Design the left half of a toy robot's body shell, 100,000 a year, for indoor use. Datum: x outward from the centre seam, y rearward, z up from the floor (mm).

- Right half: meets it at x 0, where its tongue, 0.7 thick and 1.2 high, enters. Four 2.3 screws at (y, z) −17, 148; 41, 148; −19, 104; 46, 91; its sleeves for them, 7.2 across, reach over to x 16.8 and seat on bosses here at x 16.
- Leg: rim 24 × 13 at y −4, z 90.7, against x 33.5; four 2.6 screws at ±9, ±3.5; lead tube 8.
- Arm: peg 8 at y 3, z 129.5; arm's face at x 39.85.
- Head: turns on axis y 11.5; hole 28 in a 1.6 wall, underside z 161. Two ribs in it, 18 to 20 beside the axis, end 5 in front of it and reach up to z 166.8; they meet a lug here at 90° each way.
- Main board: 52 × 42 at x 26.4; holes (y, z) 0, 100; 44, 100; 44, 134. Its switch lever, 2 × 1.5, slides 2 along y at 32, 101 and reaches x 34.9.
- Speaker: 28 across, faces down, y 18.
- Microphone cup: 8.6, at 28, 145.
- Battery pack: 66 × 72 against y 57, centre z 119; its 22 × 13 socket housing enters at z 141; side wings, 1.5 thick, lie on x 33, 28 high to y 52.5 and 15 high to y 45.5; their hooks, 0.8 deep, catch at y 48.3. It docks on a loose plug, held here at z 141: neck 7 × 4.6, between 11 × 8 flanges at y 49 and 50.7.
- Tray tongue: 24 × 6.5, front, z 119.5.

Worst load: 70 N outward on the foot at z 10.

The foot's pull decides the structure. About the rim's top edge it makes 70 N × 87 mm = 6.1 N·m, which puts some 280 N on each lower screw. The wall is therefore 3.2 mm thick at the hip. Four upright ribs rise from the floor to z 110, the outer two with 16 mm gussets, and a cross rib leads the load to chest and back.

Over most of the rest, 1.6 mm of injection-moulded ABS with 1° of draft is enough. The mould opens along x. Tray slot, pack opening and speaker grille all cross the seam, so each is half a notch in the edge and needs no slide.

A round collar brings the wall out to x 39.8 for the arm, with an 8.25 mm hole for its peg. Half of a flanged neck grows from the top, and its flange keeps the head from lifting off. Posts for the board and a socket for the microphone's cup stand on the side wall, all open toward the seam for assembly.

The part in build123d (millimetres):

```python
"""Torso left. Here x is the brief's y, y is its z (the height over the floor), and z is its x (outward from the seam)."""

import functools
import math
from build123d import *

WALL = 1.6  # large shells
THIN = 1.3  # small shells and inner walls
DRAFT = 1.0
RIB_DRAFT = 0.6
SHUT_DRAFT = 3.0  # notches, where steel shuts on steel
LIP, LIP_HIGH, LIP_PLAY = 0.7, 1.2, 0.1  # tongue round a seam
PILOT, CLEAR = 1.8, 2.6
BOSS, SLEEVE, WELL = 4.6, 7.2, 4.8
SEAT = 1.8  # plastic under a screw's head
SOCKET = 0.8  # how far a boss enters its sleeve
HIP_Y, HIP_Z, HIP_SCREW = -4, 90.7, (9, 3.5)  # four screws, so that two lie 10 from the edge on which the leg pries
HIP_CLEAR = 2.9
HIP_SEAT = 3.2  # the torso's wall at the hip
HIP_TUBE = 8
HIP_RIBS, HIP_RIB, HIP_RIB_TOP, HIP_GUSSET = (-12.8, -5.2, 5.2, 12.8), (1.5, 4.2), 110, 16
TORSO_HALF, TORSO_EDGE = 33.5, 3.5
TORSO_TOP, TORSO_BOTTOM, TORSO_BACK = 157, 81.5, 57
CHEST = [(-35.5, TORSO_TOP), (-35.3, 120), (-24.5, TORSO_BOTTOM)]
CHEST_R, TORSO_R = 12, 4.5
BAND_HIGH, BAND_WIDE, BAND_END = 1, 5.5, 138
TORSO_SCREWS = [(-17, 148), (41, 148), (-19, 104), (46, 91)]
TORSO_JOINT = 16
TRAY_Z, TRAY_HIGH, TRAY_WIDE, TRAY_END = 119.5, 8, 25, -20
NECK_Y, NECK_D, NECK_JOURNAL = 11.5, 33, 27.6
NECK_TOP, NECK_FLANGE = 160.9, (163.4, 165.4)
NECK_LUG_R = 21
NECK_LUG_WIDE = 10
NECK_SPINE = 4
COLLAR_D, COLLAR_END = 39, 39.8
SPEAKER_Y, GRILLE_PITCH, GRILLE_SLOT = 18, 4, 2
MIC_AT, MIC_CUP, MIC_CUP_HIGH = (28, 145), 8.6, 4.2
MAIN_AT = (22, 117)
MAIN_Z = 26.4
MAIN_HOLES, MAIN_PROP = [(22, -17), (-22, -17), (-22, 17)], (13, 20)
SWITCH_AT = (-10, -16)  # on the main board
PACK_WIDE = 66
PACK_Z = 119
PACK_PLATE = 1.4
WING_HIGH = 28
WING_FRONT = 6
TAB_HIGH, TAB_END, HOOK, HOOK_AT = 15, 13, 0.8, 10.2
TOWER = (22, 13)
TOWER_Y = 22
PLUG = (6, 4)  # two poles at a pitch of 2.0
DOCK_Y = 50.5
DOCK_FLOAT = 0.2
SHOULDER_Y = 3
SHOULDER_Z = 129.5
PIVOT_D = 8
PIVOT_PLAY = 0.25
SPEAKER_RIM_H = 0.6  # gasket thickness


def tan(degrees):
    return math.tan(math.radians(degrees))


def disc(d, at=(0, 0)):
    with BuildSketch() as outline:
        with Locations(at):
            Circle(d / 2)
    return outline.face()


def oblong(wide, high, r=0, at=(0, 0), angle=0):
    with BuildSketch() as outline:
        with Locations(at):
            if r:
                RectangleRounded(wide, high, r, rotation=angle)
            else:
                Rectangle(wide, high, rotation=angle)
    return outline.face()


def span(x0, x1, y0, y1, r=0):
    return oblong(abs(x1 - x0), abs(y1 - y0), r, ((x0 + x1) / 2, (y0 + y1) / 2))


def polygon(points, r=0, inset=0):
    """Points run anticlockwise."""
    with BuildSketch() as outline:
        Polygon(*points, align=None)
        if inset:
            offset(amount=-inset, kind=Kind.INTERSECTION)
        if r:
            fillet(outline.vertices(), r)
    return outline.face()


def slab(outline, root, tip, edge=0, angle=DRAFT):
    """The outline at z = root, drawn in by the draft up or down to z = tip, where its edge is rounded."""
    way = 1 if tip > root else -1
    body = Solid.extrude(outline.moved(Pos(0, 0, root)), (0, 0, tip - root))
    if angle:
        body = body.draft(body.faces().sort_by(Axis.Z)[1:-1], Plane((0, 0, root), z_dir=(0, 0, way)), angle)
    return body.fillet(edge, body.faces().sort_by(Axis.Z)[-1 if way > 0 else 0].edges()) if edge else body


def rib(outline, tip, root, angle=RIB_DRAFT):
    """The outline at its tip, growing by the draft toward its root."""
    return slab(outline, tip, root, angle=-angle)


def post(at, d, tip, root, angle=RIB_DRAFT):
    return rib(disc(d, at), tip, root, angle)


def bore(at, d, z0, z1):
    return slab(disc(d, at), z0, z1, angle=0)


def turned(points, at=(0, 0), edges=()):
    """A profile of (r, z) revolved about z; edges: (index of a point, its radius)."""
    with BuildPart() as body:
        with BuildSketch(Plane.XZ) as profile:
            Polygon(*points, align=None)
            for k, r in edges:
                fillet(profile.vertices().sort_by_distance(points[k])[0], r)
        revolve(axis=Axis.Z)
    return body.solid().moved(Pos(*at))


def socket(at, mouth, end, d, draft=0, lead=0.3):
    """A hole with a lead-in at its mouth; with draft, it has its size 3 deep."""
    way, r = math.copysign(1, end - mouth), d / 2 + 3 * tan(draft)
    return turned([(0, mouth), (r + lead, mouth), (r, mouth + way * lead), (r - abs(end - mouth) * tan(draft), end), (0, end)], at)


def pilot(at, mouth, end, d=PILOT):
    return socket(at, mouth, end, d, RIB_DRAFT)


def well(at, seat, top):
    """The recess in which a screw's head lies."""
    return post(at, WELL, seat, top)


def sleeve_holes(at, joint, top, seat=SEAT):
    """Through a sleeve that meets its boss at z = joint: the boss's socket, the screw's hole and the well."""
    return [bore(at, BOSS + 0.25, joint - SOCKET, joint), bore(at, CLEAR, joint, joint + seat), well(at, joint + seat, top)]


def fused(*solids):
    return solids[0].fuse(*solids[1:]).solid()


def within(body, solids):
    """The solids, ended where they leave the body above the parting."""
    room = fused(body, slab(oblong(400, 400), 0, -60, angle=0))
    return [part for solid in solids for part in (solid & room).solids()]


def tongue(outline, wall=WALL):
    return slab(outline(wall - LIP).cut(outline(wall)).face(), 0, -LIP_HIGH, angle=0)


def rebate(outline, wall=WALL):
    return slab(outline(wall - LIP - LIP_PLAY), 0, LIP_HIGH + LIP_PLAY, angle=0)


def along_y(solid):
    """A solid built about z, laid along y."""
    return solid.moved(Rot(-90, 0, 0))


def upper(solid):
    return solid.split(Plane.XY, Keep.TOP)


def notch(outline, deep, edge=0, angle=SHUT_DRAFT):
    """A gap in a shell's rim, which also takes the tongue away."""
    return fused(slab(outline, 0, deep, edge, angle), slab(outline, 0, -2 * LIP_HIGH, angle=0))


def torso_outline(inset=0):
    with BuildSketch() as outline:
        with BuildLine():
            ThreePointArc(*CHEST)
            Polyline(CHEST[-1], (TORSO_BACK, TORSO_BOTTOM), (TORSO_BACK, TORSO_TOP), CHEST[0])
        make_face()
        corners = outline.vertices().sort_by_distance(CHEST[0])
        fillet(corners[1:], TORSO_R)
        fillet(outline.vertices().sort_by_distance(CHEST[0])[0], CHEST_R)
        if inset:
            offset(amount=-inset)
    return outline.face()


def neck_body(inset=0):
    """Half of the neck; its steps slope, so that they leave the mould."""
    r, j, (low, high) = NECK_D / 2, NECK_JOURNAL / 2, NECK_FLANGE
    if inset:
        points = [(0, TORSO_TOP - 5), (r - inset, TORSO_TOP - 5), (r - inset, NECK_TOP - 0.2 - inset), (j - inset, NECK_TOP - inset), (j - inset, high + 1.5), (0, high + 2.3)]
    else:
        points = [(0, TORSO_TOP - 5), (r, TORSO_TOP - 5), (r, NECK_TOP - 0.2), (j, NECK_TOP), (j, low), (r, low + 0.2), (r, high - 0.3), (0, high + 0.9)]
    body = upper(along_y(turned(points)).moved(Pos(NECK_Y, 0, 0)))
    spine = Plane((NECK_Y + j - NECK_SPINE, 0, 0), z_dir=(1, 0, tan(DRAFT)))  # the wall is thicker under the lug
    return body.split(spine, Keep.BOTTOM) if inset == WALL else body


@functools.cache
def torso_body(inset=0):
    with BuildPart() as body:
        add(slab(torso_outline(inset), 0, TORSO_HALF + (-inset if inset else BAND_HIGH), TORSO_EDGE - inset))
        if not inset:  # the side is sunk inside a band along its top and front
            edge, back = CHEST[0][0] + BAND_WIDE, TORSO_BACK + 10
            sunk = [(-60, 60), (back, 60), (back, TORSO_TOP - BAND_WIDE + 1), (edge, TORSO_TOP - BAND_WIDE + 1), (edge, BAND_END), (-60, BAND_END)]
            add(rib(polygon(sunk, 3), TORSO_HALF, TORSO_HALF + 2, 30), mode=Mode.SUBTRACT)
        add(slab(disc(COLLAR_D + 1 - 2 * inset, (SHOULDER_Y, SHOULDER_Z)), TORSO_HALF - 4, COLLAR_END - inset, 2 - inset, 6))
        add(neck_body(inset))
    return body.solid()


HIP = (HIP_Y, HIP_Z)
HIP_SCREWS = [(HIP_Y + a * HIP_SCREW[0], HIP_Z + b * HIP_SCREW[1]) for a in (-1, 1) for b in (-1, 1)]
SHOULDER = (SHOULDER_Y, SHOULDER_Z)
SPEAKER_Z = TORSO_BOTTOM + WALL + 0.3
LATCH_FLOOR = PACK_WIDE / 2
PACK_SEAM = TORSO_BACK + 0.05 + PACK_PLATE
PLUG_BODY = (PLUG[0] + 1, PLUG[1] + 0.6)


def torso_notches():
    """The tray's slot, the way for the pack's socket, and the speaker's grille."""
    grille = [(SPEAKER_Y + k * GRILLE_PITCH, math.sqrt(11.5**2 - (k * GRILLE_PITCH) ** 2)) for k in range(-2, 3)]
    return [
        notch(span(-41, -32, TRAY_Z - TRAY_HIGH / 2, TRAY_Z + TRAY_HIGH / 2), TRAY_WIDE / 2),
        notch(oblong(8, TOWER[1] + 1.8, at=(TORSO_BACK, PACK_Z + TOWER_Y)), TOWER[0] / 2 + 0.2),
        *[notch(oblong(GRILLE_SLOT + 0.5, 6, at=(y, TORSO_BOTTOM)), long) for y, long in grille],
    ]


def latch_recess():
    """Where the pack's wing lies, and the pocket for its hook."""
    wing, tab, back = PACK_SEAM - WING_FRONT - 0.3, PACK_SEAM - TAB_END - 2.5, TORSO_BACK + 2
    w, t = WING_HIGH / 2 + 0.3, TAB_HIGH / 2 + 0.3
    outline = [(tab, -t), (wing, -t), (wing, -w), (back, -w), (back, w), (wing, w), (wing, t), (tab, t)]
    return [
        rib(polygon([(y, PACK_Z + z) for y, z in outline], 0.8), LATCH_FLOOR, TORSO_HALF + 2, 3),
        rib(span(PACK_SEAM - TAB_END - 0.3, PACK_SEAM - HOOK_AT + 0.05, PACK_Z - 6.5, PACK_Z + 6.5), LATCH_FLOOR - HOOK - 0.1, LATCH_FLOOR + 0.5),
    ]


def behind_board(at):
    """A place on the main board, in the torso's x and y."""
    return MAIN_AT[0] - at[0], MAIN_AT[1] + at[1]


left = True

top = TORSO_HALF + 2
shelf = span(-40, TRAY_END + THIN, TRAY_Z - TRAY_HIGH / 2 - 0.4 - THIN, TRAY_Z + TRAY_HIGH / 2 + 0.4 + THIN).cut(span(-41, TRAY_END, TRAY_Z - TRAY_HIGH / 2 - 0.4, TRAY_Z + TRAY_HIGH / 2 + 0.4)).face()
rim, dock_z, dock = SPEAKER_Z + SPEAKER_RIM_H + 0.55, PACK_Z + TOWER_Y, TOWER[1] / 2 + 1.6
bay = span(DOCK_Y - THIN, TORSO_BACK, dock_z - dock - THIN, dock_z + dock + THIN).cut(span(DOCK_Y, TORSO_BACK + 1, dock_z - dock, dock_z + dock)).face()
with BuildPart() as shell:
    add(torso_body())
    add(torso_body(WALL), mode=Mode.SUBTRACT)
    add(slab(span(NECK_Y + NECK_JOURNAL / 2 - 1, NECK_Y + NECK_LUG_R, NECK_FLANGE[0] + 0.9, NECK_FLANGE[1] + 1.4), 0, NECK_LUG_WIDE / 2))
    add(within(torso_body(WALL / 2), [
        *[post(at, BOSS, TORSO_JOINT, top) if left else post(at, SLEEVE, -TORSO_JOINT - SOCKET, top) for at in TORSO_SCREWS],
        rib(shelf, 0.1, top),  # guides the tray's tongue
        rib(bay, 0.1, top),  # closes the torso behind the pack's socket, and holds the plug
        *[rib(oblong(THIN, 8, at=(SPEAKER_Y + dy, rim)), 11.3, top) for dy in (-9, 9)],  # these grip the speaker's rim
        *[rib(oblong(THIN, 4, at=(SPEAKER_Y + dy, rim + 2)), 9, 11.3, 0) for dy in (-9, 9)],
        *[rib(span(HIP_Y + y - HIP_RIB[0] / 2, HIP_Y + y + HIP_RIB[0] / 2, TORSO_BOTTOM, HIP_RIB_TOP), TORSO_HALF - WALL - HIP_RIB[1], top) for y in HIP_RIBS],  # these take the leg's moment
        *[rib(span(HIP_Y + y - HIP_RIB[0] / 2, HIP_Y + y + HIP_RIB[0] / 2, TORSO_BOTTOM, HIP_Z + 4), TORSO_HALF - WALL - HIP_GUSSET, top) for y in HIP_RIBS[::3]],
        rib(span(CHEST[0][0], TORSO_BACK, HIP_RIB_TOP - HIP_RIB[0], HIP_RIB_TOP), TORSO_HALF - WALL - HIP_RIB[1], top),  # and this leads it to chest and back
        rib(span(HIP_Y + HIP_RIBS[0], HIP_Y + HIP_RIBS[-1], TORSO_BOTTOM, HIP_Z + 8), TORSO_HALF - HIP_SEAT, top),
        rib(span(PACK_SEAM - TAB_END - 1.5, PACK_SEAM - HOOK_AT + 1.3, PACK_Z - 7.7, PACK_Z + 7.7), LATCH_FLOOR - HOOK - 1.4, top),
        rib(span(PACK_SEAM - TAB_END - 3.5, TORSO_BACK, PACK_Z - WING_HIGH / 2 - 1.5, PACK_Z + WING_HIGH / 2 + 1.5), LATCH_FLOOR - WALL, top),  # behind the latch
    ]))
    if left:
        add([post(behind_board(at), BOSS, MAIN_Z, TORSO_HALF - 1) for at in MAIN_HOLES])
        add(post(behind_board(MAIN_PROP), 2.6, MAIN_Z, COLLAR_END - 1))  # props the board under the plug for the head's wires
        add(post(MIC_AT, MIC_CUP + 2.4, TORSO_HALF - WALL - MIC_CUP_HIGH, TORSO_HALF - 1))
        add([
            rebate(torso_outline),
            *[pilot(at, TORSO_JOINT, TORSO_HALF - WALL) for at in TORSO_SCREWS],
            *[pilot(behind_board(at), MAIN_Z, TORSO_HALF - 1.3) for at in MAIN_HOLES],
            socket(MIC_AT, TORSO_HALF - WALL - MIC_CUP_HIGH, TORSO_HALF - WALL, MIC_CUP - 0.2, RIB_DRAFT),
            bore(MIC_AT, 1.6, TORSO_HALF - WALL, top),
            slab(oblong(5.2, 2.6, 0.5, behind_board(SWITCH_AT)), TORSO_HALF - 2, top, angle=0),
        ], mode=Mode.SUBTRACT)
    else:
        add(tongue(torso_outline).cut(slab(oblong(NECK_D, 10, at=(NECK_Y, TORSO_TOP)), 0, -2, angle=0)))
        add([hole for at in TORSO_SCREWS for hole in sleeve_holes(at, -TORSO_JOINT, top)], mode=Mode.SUBTRACT)
    add(torso_notches() + latch_recess(), mode=Mode.SUBTRACT)
    add([
        socket(SHOULDER, COLLAR_END, COLLAR_END - WALL, PIVOT_D + PIVOT_PLAY),
        socket(HIP, TORSO_HALF, TORSO_HALF - HIP_SEAT, HIP_TUBE + 0.2),
        *[bore(at, HIP_CLEAR, TORSO_HALF - HIP_SEAT, TORSO_HALF) for at in HIP_SCREWS],
        slab(oblong(2 * THIN, PLUG_BODY[1] + 3 * DOCK_FLOAT, at=(DOCK_Y - THIN / 2, dock_z)), 0, PLUG_BODY[0] / 2 + DOCK_FLOAT),
    ], mode=Mode.SUBTRACT)

result = shell.part
```
